Inside a welding robot's wrist, a small shaft carries the drive of the last axis from a belt pulley to a mitre gear. Measured from its gear end, the gear's 8 mm bore covers the first 11 mm, two bearings with 8 mm bores sit at 15 to 20 and 62 to 67 mm, and the pulley, also bored 8 mm, covers 68 to 79 mm. The bores of gear and pulley each have a flat 3 mm from the axis, and an M4 set screw comes through each flat, 7.5 and 73.5 mm from that end. The first bearing is pressed on at the bench; the second is already in the arm, and the shaft must slide through it. It passes up to 2 Nm at about 3,150 rpm, with a belt pull near 200 N. The yearly need is 120.

Two bearings of the same bore want two different fits. The shaft is turned from C45 bar and ground to 8.005 mm over the first 21 mm, where gear and pressed bearing sit, and to 7.99 mm over the last 19 mm, where it slides into the second bearing and the pulley. Between them it is relieved to 7.8 mm, so the close fits stay short.

Each end has a flat 11 mm long and 3 mm from the axis, about 1 mm deep, both on the same side. The flats in the two bores sit on them and pass the torque, so the shaft's may be cut up to 0.03 mm deeper but no shallower, or gear and pulley won't go on. The set screws bear there too, and any burr they raise stays below the round surface that has to pass the bearing.

Strength is no difficulty. Even a 7 mm circle inside the flatted section sees only 30 MPa from 2 Nm. The belt pulls 9 mm beyond the middle of the second bearing, which adds about 36 MPa of bending there. Chamfers of 0.5 mm lead both ends in.

The model, in CadQuery:

```python
"""Twist shaft."""

import cadquery as cq

LEAD = 0.5
BEND_HD_SHAFT = 47
MITRE_W = 46
BELT_PULLEY = 11
FORE_TWIST_BELT = 122
WRIST_OUT = 74

TWIST_SHAFT_D, TWIST_SHAFT_RELIEF, TWIST_SHAFT_SLIDE = 8.005, 7.8, 7.99
TWIST_SHAFT_W0 = MITRE_W + 8
TWIST_SHAFT_W1 = FORE_TWIST_BELT + BELT_PULLEY
TWIST_SHAFT_RELIEF_W = (WRIST_OUT + 1, WRIST_OUT + BEND_HD_SHAFT - 7)

long, r = TWIST_SHAFT_W1 - TWIST_SHAFT_W0, TWIST_SHAFT_D / 2

p = (
    cq.Workplane("XY")
    .circle(TWIST_SHAFT_D / 2)
    .extrude(TWIST_SHAFT_RELIEF_W[0] - TWIST_SHAFT_W0)
    .faces(">Z")
    .workplane()
    .circle(TWIST_SHAFT_RELIEF / 2)
    .extrude(TWIST_SHAFT_RELIEF_W[1] - TWIST_SHAFT_RELIEF_W[0])
    .faces(">Z")
    .workplane()
    .circle(TWIST_SHAFT_SLIDE / 2)
    .extrude(TWIST_SHAFT_W1 - TWIST_SHAFT_RELIEF_W[1])
    .faces("<Z or >Z")
    .edges()
    .chamfer(LEAD)
)

for z in (0, long - BELT_PULLEY):
    flat = cq.Workplane("XY", origin=(3, -r, z)).box(r + 1 - 3, 2 * r, BELT_PULLEY, centered=False)
    p = p.cut(flat)

result = p
```
